We need the lower half of a power supply's case, 60,000 a year. It carries the circuit board and the handle's pivots. Measure in mm from the case's centre line, the front of its main walls and its underside.

- The cover's walls are 1 thick and 100 apart inside; its top's underside is at 40. Rear end at 570, but 560 left of x = -2.
- Handle pivots: M3 screws at y -18, z 33. The arms are 2.4 thick and their inner faces 96.2 apart, with a 0.5 washer each side. Either pivot may take 80 N along the case. The handle's stops swing ahead of y -16.5, and must meet the undersides of the pivots' carriers at z 29.5 when it is open.
- Board pillars, in 5.4 holes: (-9,129.5) (41,129) (-1.5,182) (-16,306) (41.5,312) (-23.5,353) (11,360) (41,457) (-33,470) (-41,549) (3,547) (42,547). Earth stud, 7.1 hole: (7,530).
- Cover screws, M3, each side: (y,z) = (6,9.5) (137,7) (297,7) (550,7).
- Slots through the cover's walls, 5 x 3, each side: (y,z) = (175,7) (345,7) (437,7). The lower half's must line up with them.
- Floor screws: (±30,-9.5) (10,564) (38,564).
- Fan bracket feet, 8 x 1: (±20.5,59.5).
- A key at the right, y 496 to 512, must reach z 41.8, and inward to x 41.
- Side spring strips on the cover, 10 wide and 24 high, centred at y 18.6, z 20.5, hook 2.6 inward from its outer faces and lift off with it.

The tray is a channel of 1 mm galvanised steel, made in a progressive die, with 1 mm inner bend radii.

Its walls fit inside the cover's. Ahead of the main section they step in by 2.5 mm to two cheeks, 95 mm apart outside, so arms and washers fit beside them within the case's width. Each cheek is 9.5 mm high at the pivot. The load acts 2.3 mm from the sheet's middle, so it bends the cheek with 80 x 2.3 / (9.5 x 1² / 6) = 116 MPa, which this steel bears.

A 1 mm sheet would hold only two turns of an M3 thread. The pivot and cover screws therefore get drawn collars, with 2 mm of thread. The floor screws go up into other parts, so their holes are countersunk.

The right wall rises at the rear and folds inward to form the key. Behind the spring strips the walls have windows, open at the top so that the hooks lift out with the cover. They leave 7.5 mm of wall below, and the pivot's load tips the front of the wall over this strip. Together with 10 mm of the floor, the strip has a section modulus of 14.3 mm³, so it sees 80 x 31 / 14.3 = 173 MPa. That is more than in the cheek, but such sheet usually yields above 200 MPa.

The part in CadQuery (millimetres):

```python
"""Tray."""

import math
import cadquery as cq

W, H, L = 102, 41, 570
T, R = 1, 1  # sheet, inner bend radius
STEP_X, STEP_Y = -2, 560  # left of STEP_X the tray ends at STEP_Y
WALL_X, WALL_TOP = W / 2 - T, 39  # the tray's walls, inside the cover's
NOSE_X, NOSE_Y = 47.5, -13.5  # the cheeks' outer faces; the floor ends 0.5 ahead of NOSE_Y
CHEEK_JOG_Y, CHEEK_JOG_ANGLE = 0.2, 60
KEY_Y, KEY_L, KEY_X, KEY_TOP = 504, 16, 41, 41.8
WALL_SLOTS = (175, 345, 437)
SIDE_Z = 7
CSK_D, CSK_HOLE, COLLAR_H = 5, 3.6, 1  # M3 screws with small flat heads, in drawn collars
FAN_X = 20.5
FAN_Y = 60
FOOT_W = 8
GRILLE_X, BROW_Y, BROW_Z, FACE_Y = 46.3, -26.5, 29.5, -16.5
PIVOT_Y = -18
PIVOT_Z = 33
SHIELD_Y = 18.6
SHIELD_Z = 20.5
EARS = ((3, 547), (42, 547))
EARTH_STUD = (7, 530)
EARTH_STUD_D = 7.1
BOARD_SCREWS = ((-9, 129.5), (41, 129), (-1.5, 182), (-16, 306), (41.5, 312), (-23.5, 353), (11, 360), (41, 457), (-33, 470), (-41, 549))
STANDOFFS, STANDOFF_D = (*BOARD_SCREWS, *EARS), 5.4

GRILLE_FLOOR_SEATS = [(x, -9.5) for x in (-30, 30)]
PANEL_FLOOR_SEATS = [(x, 564) for x in (10, 38)]
WALL_SEATS = [(6, 9.5), (137, SIDE_Z), (297, SIDE_Z), (550, SIDE_Z)]
PIVOT_SEATS = [(PIVOT_Y, PIVOT_Z)]
FLOOR_SEATS = GRILLE_FLOOR_SEATS + PANEL_FLOOR_SEATS


def block(x0, x1, y0, y1, z0, z1):
    return cq.Workplane("XY").box(x1 - x0, y1 - y0, z1 - z0, centered=False).translate((x0, y0, z0))


def collars(body, seats, x):
    """Drawn and tapped M3 collars in both side sheets, whose outer faces lie at x and -x."""
    drawn = (
        cq.Workplane("YZ")
        .workplane(offset=x - T - COLLAR_H)
        .pushPoints(seats)
        .circle((3 + T) / 2)
        .extrude(T + COLLAR_H)
    )
    holes = cq.Workplane("YZ").pushPoints(seats).circle(3 / 2).extrude(W / 2, both=True)
    return body.union(drawn).union(drawn.mirror("YZ")).cut(holes)


x, cheek_x, root_y = WALL_X - T / 2, NOSE_X - T / 2, 3
jog = (x - cheek_x) / math.tan(math.radians(CHEEK_JOG_ANGLE))

# the walls step in to the cheeks that carry the handle
miter = T / 2 * math.tan(math.radians(CHEEK_JOG_ANGLE / 2))
outer_1 = (WALL_X, CHEEK_JOG_Y - miter)
outer_2 = (NOSE_X, CHEEK_JOG_Y - jog - miter)
inner_1 = (WALL_X - T, CHEEK_JOG_Y + miter)
inner_2 = (NOSE_X - T, CHEEK_JOG_Y - jog + miter)
cheek = (
    cq.Workplane("XY", origin=(0, 0, 2.5))
    .polyline([
        (WALL_X, root_y), outer_1, outer_2, (NOSE_X, BROW_Y),
        (NOSE_X - T, BROW_Y), inner_2, inner_1, (WALL_X - T, root_y),
    ])
    .close()
    .extrude(WALL_TOP - 2.5)
)
for corner, radius in ((outer_1, R + T), (inner_1, R), (outer_2, R), (inner_2, R + T)):
    middle = (*corner, (2.5 + WALL_TOP) / 2)
    cheek = cheek.edges(cq.selectors.NearestToPointSelector(middle)).fillet(radius)
cheek = cheek.cut(
    block(-W / 2, W / 2, BROW_Y - 5, FACE_Y + 0.5, 0, BROW_Z).edges("|X").fillet(1)
)

# floor and walls
tray = (
    block(-WALL_X, WALL_X, root_y, L, 0, WALL_TOP)
    .edges("|Y and <Z")
    .fillet(R + T)
    .cut(block(T - WALL_X, WALL_X - T, root_y, L, T, WALL_TOP).edges("|Y and <Z").fillet(R))
    .union(cheek)
    .union(cheek.mirror("YZ"))
    .union(block(-GRILLE_X, GRILLE_X, NOSE_Y - 0.5, root_y + 2, 0, T).edges("|Z").fillet(0.5))
)

# key against the wrong bay
key = (
    cq.Workplane("XZ", origin=(0, KEY_Y, 0))
    .polyline([
        (WALL_X, WALL_TOP), (WALL_X, KEY_TOP), (KEY_X, KEY_TOP),
        (KEY_X, KEY_TOP - T), (WALL_X - T, KEY_TOP - T), (WALL_X - T, WALL_TOP),
    ])
    .close()
    .extrude(KEY_L / 2, both=True)
    .edges(cq.selectors.NearestToPointSelector((WALL_X, KEY_Y, KEY_TOP)))
    .fillet(R + T)
    .edges(cq.selectors.NearestToPointSelector((WALL_X - T, KEY_Y, KEY_TOP - T)))
    .fillet(R)
)
tray = tray.union(key)

# rear step
tray = tray.cut(block(-W, STEP_X, STEP_Y, L + 5, 0, H).edges("|Z").fillet(1))

# the hooks of the side strips lift out with the cover
tray = tray.cut(
    block(-W / 2, W / 2, SHIELD_Y - 7, SHIELD_Y + 7, SHIELD_Z - 13, H).edges("|X").fillet(1)
)

# floor openings
tray = (
    tray
    .cut(cq.Workplane("XY").pushPoints(STANDOFFS).circle(STANDOFF_D / 2).extrude(T))
    .cut(cq.Workplane("XY").pushPoints([EARTH_STUD]).circle(EARTH_STUD_D / 2).extrude(T))
    .cut(
        cq.Workplane("XY")
        .pushPoints([(-FAN_X, FAN_Y - T / 2), (FAN_X, FAN_Y - T / 2)])
        .rect(FOOT_W + 0.5, T + 0.4)
        .extrude(T)
    )
)

# wall slots
tray = tray.cut(
    cq.Workplane("YZ")
    .pushPoints([(y, SIDE_Z) for y in WALL_SLOTS])
    .slot2D(5, 3)
    .extrude(W / 2, both=True)
)

# countersinks from below, where the workplane's y runs toward the front
tray = (
    tray.faces("<Z")
    .workplane(origin=(0, 0, 0))
    .pushPoints([(seat_x, -seat_y) for seat_x, seat_y in FLOOR_SEATS])
    .cskHole(CSK_HOLE, CSK_D, 90)
)

tray = collars(tray, WALL_SEATS, WALL_X)
tray = collars(tray, PIVOT_SEATS, NOSE_X)

result = tray
```
